Hold the front cap in a small pneumatic cylinder, against blows of about 530 N each time the piston reaches its end. The housing has a 13.6 mm mouth, with a groove 14.1 mm across and 0.95 mm wide that starts 1.6 mm behind the front face. The cap's flange bears on the ring from behind, at 2.4 mm, and its boss, 10.4 mm across at most, passes through the middle. A spring pushes the cap forward; while the ring goes in, the cap can be held back 0.15 mm from there. The ring is closed in a cone, pushed in through the mouth and must open into the groove without rattling. It isn't taken out again in normal use. 10,000 a year, for -20 to +80 °C.

From the groove's front wall to the flange at 2.4 mm is 0.8 mm, so that is the sheet. With the cap held back by its 0.15 mm, the ring has 0.95 mm to open into; the spring then brings the flange up against it and takes out the play. I stamp the ring from spring steel in a progressive die, harden and temper it, then tumble and blacken it.

Free, it is 14.25 mm across, 0.15 mm more than the groove, so it stays pressed against the groove's floor. Its bore is 11.6 mm. Closing to 13.6 mm takes 0.65 mm off the diameter, and the bore, then about 10.95 mm, still clears the boss. The bending strain is 0.66 × (1/6.14 − 1/6.46) = 0.5%, which hardened steel takes.

The gap is 40°, about 4 mm at the inner edge; closing uses about 2 mm of it. The other 320° bear on a 0.25 mm ledge, so 530 N gives 55 MPa. There are no plier holes, since nobody has to open it. Both ends are slanted by 40°.

The part in build123d (millimetres):

```python
"""Retaining ring. z = 0 is its rear face, on the cap's flange, 2.4 mm behind the housing's front face; +Z points to the front."""

from build123d import *

RING_GROOVE_D = 14.1
RING_THICK = 0.8
RING_BORE = 11.6  # free; it closes by the preload in its groove
RING_PRELOAD = 0.15  # on the diameter, against the groove's floor
RING_GAP = 40  # degrees, at the inner edge
RING_SLANT = 40  # of each end, from the radius
RING_D = RING_GROOVE_D + RING_PRELOAD


def ring_gap():
    """The corners of the ring's slanted gap, reaching past both its edges."""
    width = (RING_D - RING_BORE) / 2
    corners = []
    for side, reaches in ((-1, (-width / 2, 2 * width)), (1, (2 * width, -width / 2))):
        angle = 90 + side * RING_GAP / 2
        tip = Vector(RING_BORE / 2, 0).rotate(Axis.Z, angle)
        corners += [tip + Vector(reach, 0).rotate(Axis.Z, angle + RING_SLANT) for reach in reaches]
    return [(corner.X, corner.Y) for corner in corners]


with BuildPart() as ring:
    with BuildSketch():
        Circle(RING_D / 2)
        Circle(RING_BORE / 2, mode=Mode.SUBTRACT)
        Polygon(*ring_gap(), align=None, mode=Mode.SUBTRACT)
    extrude(amount=RING_THICK)

result = ring.part
```
